A drone's arm folds on a steel pin, and must stay wherever it is left while being carried.
- Pin: 4.96 mm across, fixed in a fork whose inner faces are 12.6 mm apart.
- Eye on the arm: aluminium, 11 mm thick, bored 7 mm, 10 mm across outside. One bush enters from each face.
- The assembled eye should enter the fork with 0.1 mm of play.
- Disc springs then draw the fork together and press it on the bushes with 1,800 N. This has to give 1.5 N m of friction.
- Side load on the pin in flight: 60 N.
- Folded by hand a few times a day, outdoors, seldom greased.
- Two per arm and two arms, 400 a year.

An aluminium eye rubbing straight on the fork under 1,800 N would wear, so the bush needs a flange as well as a sleeve, in a metal that runs almost dry: phosphor bronze.

The play sets the flange. 12.6 less 0.1 less 11 leaves 1.5 mm, or 0.75 mm for each bush. At 8.4 mm across, with its edge chamfered, the flange offers 28 mm² and bears 64 MPa. Two faces at about 3.2 mm radius give 1.5 N m at a friction of 0.13.

The sleeve is 5 mm long, so a pair leaves 1 mm free in the middle of the eye. It is 6.96 mm outside for a film of adhesive, and bored 5.03 mm for the pin. Seat, flange and bore are turned in one chucking, which keeps the flange's shoulder square to the pin. The rubbing face is then cut with that shoulder against the collet, since the flange's thickness decides the play.

The part in CadQuery (millimetres):

```python
"""Hinge bush."""

import cadquery as cq

bush_d = 7
bush_flange = (8.4, 0.75)
bush_l = 5
pin_d = 5
lead_in = 0.3

bush_profile = [(bush_d / 2 - 0.3, bush_l), (bush_d / 2 - 0.02, bush_l - 0.5), (bush_d / 2 - 0.02, 0), (bush_flange[0] / 2, 0),
                (bush_flange[0] / 2, lead_in - bush_flange[1]), (bush_flange[0] / 2 - lead_in, -bush_flange[1])]
bush_bore = pin_d + 0.03


def make_hinge_bush():
    # A profile of (radius, z) revolved about z.
    return (
        cq.Workplane("XZ")
        .polyline([(bush_bore / 2, bush_l), *bush_profile, (bush_bore / 2, -bush_flange[1])])
        .close()
        .revolve(360, (0, 0, 0), (0, 1, 0))
    )


result = make_hinge_bush()
```
